A robot's front skirt is a formed ABS panel, 3 mm thick, which can't have screw bosses of its own. Something inside must join it to a metal shelf on the mast. y counts forward from the mast's middle, z from the floor.

1. Shelf: a flat face at y 180 with holes for M4 screws at x ±90, z 274. The screws come from the mast's side.
2. Skirt: its inner face lies at y 208 in the middle and at y 201 at x ±90, in a smooth curve.
3. No mark or screw may show outside.
4. A shove on the skirt reaches 110 N; beyond that the robot rolls away.
5. The panel comes off for service, so the threads must last.
6. Quantity: 60 a year.

With no screw allowed through the skin, the part has to be glued, and a good glue joint wants an even gap over a large area. I print it in PA12, because its face must follow a double curve and 60 a year pays for no mould.

It is a band 204 long, 26 high and 2.5 thick that follows the skirt's inside at 0.15 mm, the glue line. That gives about 5,300 mm², and 110 N over it is 0.02 MPa. The thin, broad band also spreads the pull, so the joint doesn't show outside.

At x ±90 a 14 mm post runs some 21 mm back to the shelf's face. A shove goes straight down the posts. Each has a 5 mm hole, 11 deep, for a brass M4 insert 8 long, since a thread cut in nylon would wear out with repeated service. The wall round the hole is 4.5 mm.

The model, in build123d:

```python
"""Front skirt rib."""

import functools
import math
from build123d import *

BOND = 0.15  # glue line on formed faces
COVER_HOLE = 5.5
LOWER_SHELF = (250, 180, 240, 90)
RIB_ABOVE = 24
RIB_T, RIB_H, RIB_POST, RIB_HOLE = 2.5, 26, 14, 9
TORSO = [(190, 220, 213, 3), (300, 216, 210, 2.9), (370, 213, 204, 2.8), (435, 204, 196, 2.7), (500, 189, 185, 2.6), (565, 174, 171, 2.6), (635, 163, 155, 2.6),
         (700, 154, 140, 2.6), (760, 151, 130, 2.6), (840, 151, 127, 2.6), (960, 151, 127, 2.6), (1020, 157, 126, 2.6), (1080, 166, 123, 2.6), (1145, 176, 113, 2.6),
         (1176, 179, 104, 2.6), (1191, 176, 98, 2.55), (1205, 167, 91, 2.5), (1220, 152, 82, 2.4), (1234, 129, 72, 2.3), (1248, 99, 60, 2.2), (1262, 62, 43, 2.1), (1270, 38, 31, 2)]
UPPER_ARM = [(500, 0, 70), (725, 0, 70), (745, 4, 70), (790, 33, 78), (840, 60, 84), (960, 60, 84), (1000, 54, 83), (1058, 40, 80), (1117, 14, 70), (1152, 0, 58), (1300, 0, 58)]
WALL, LEAN = 3, 0.055  # lean: the draft where the shells part
BOTH = (1, -1)
BACK = Plane.ZX.rotated((0, -90, 0))  # faces +y; its x runs along -x and its y along z


def through(rows, u):
    """The row at u, on curves that pass through all rows and never overshoot them."""
    k = max(0, min(len(rows) - 2, sum(r[0] <= u for r in rows) - 1))

    def rate(j, i):
        j = max(0, min(len(rows) - 2, j))
        return (rows[j + 1][i] - rows[j][i]) / (rows[j + 1][0] - rows[j][0])

    def slope(j, i):
        p, q = rate(j - 1, i), rate(j, i)
        return 2 * p * q / (p + q) if p * q > 0 else 0

    h = rows[k + 1][0] - rows[k][0]
    t = (u - rows[k][0]) / h
    return [(1 + 2 * t) * (1 - t) ** 2 * rows[k][i] + t * (1 - t) ** 2 * h * slope(k, i) + t * t * (3 - 2 * t) * rows[k + 1][i] + t * t * (t - 1) * h * slope(k + 1, i) for i in range(1, len(rows[0]))]


@functools.cache
def girth(z):
    return through(TORSO, z), through(UPPER_ARM, z)


def skin(turn, z, arm):
    """The point of the body's skin at that height, turned so far from +x toward +y; arm: with the upper arm."""
    (a, b, n), (rise, half) = girth(z)
    c, s = math.cos(turn), math.sin(turn)
    r = (abs(c) ** n + abs(s) ** n) ** (1 / n)
    y = b * s / r
    swell = rise * max(0, 1 - abs(y / half) ** 3) ** 2 if arm else 0
    return Vector((a - LEAN * (math.hypot(y, 15) if arm else y)) * c / r + swell, y, z)


def under(turn, z, depth, arm=False):
    """The point at height z that lies depth under the skin, measured square to it."""

    def sunk(h):
        p = skin(turn, h, arm)
        return p - (skin(turn + 1e-4, h, arm) - p).cross(skin(turn, h + 0.05, arm) - p).normalized() * depth

    h = z
    for _ in range(3 if depth else 0):
        p = sunk(h)
        h += (z - p.Z) * 0.1 / (sunk(h + 0.1).Z - p.Z)
    p = sunk(h)
    return p.X, p.Y, z


def levels(low, high, step):
    """Heights at even steps along the outline: a loft through uneven sections bulges."""
    run, heights = [0], [low + (high - low) * k / 400 for k in range(401)]
    for p, q in zip(heights, heights[1:]):
        run.append(run[-1] + math.hypot(q - p, 1.5 * (girth(q)[0][0] - girth(p)[0][0])))
    count = max(round(run[-1] / step), 4)
    return [through(list(zip(run, heights)), run[-1] * k / count)[0] for k in range(count + 1)]


def section(points):
    return Wire([Edge.make_spline(points, parameters=list(range(len(points)))), Edge.make_line(points[-1], points[0])])


def half_section(z, depth):
    return [(x, y if 0 < k < 24 else 0, z) for k in range(25) for x, y, _ in [under(math.pi * k / 24, z, depth)]]


@functools.cache
def half_body(low, high, step, depth=0):
    """The half of the body toward +y."""
    return Solid.make_loft([section(half_section(z, depth)) for z in levels(low, high, step)])


def rib_screws(*shelves):
    return [(side * x, top + RIB_ABOVE) for top, _, _, x in shelves for side in BOTH]


shelf = LOWER_SHELF
rear = False

top, reach, _, x = shelf
z = top + RIB_ABOVE
with BuildPart() as band:
    with Locations((0, reach, z)):
        Box(2 * x + 24, 60, RIB_H, align=(Align.CENTER, Align.MIN, Align.CENTER))
    add(half_body(z - 24, z + 24, 10, WALL + BOND + RIB_T), mode=Mode.SUBTRACT)
    with BuildSketch(BACK.offset(reach)):
        with Locations(*rib_screws(shelf)):
            Circle(RIB_POST / 2)
    extrude(amount=60)
    add(half_body(z - 22, z + 22, 10, WALL + BOND), mode=Mode.INTERSECT)
    with BuildSketch(BACK.offset(reach)):
        with Locations(*rib_screws(shelf)):
            Circle(COVER_HOLE / 2 if rear else 2.5)
    extrude(amount=11, mode=Mode.SUBTRACT)
    if rear:
        with BuildSketch(BACK.offset(reach + 4)):
            with Locations(*rib_screws(shelf)):
                Circle(RIB_HOLE / 2)
        extrude(amount=60, mode=Mode.SUBTRACT)

result = band.part
```
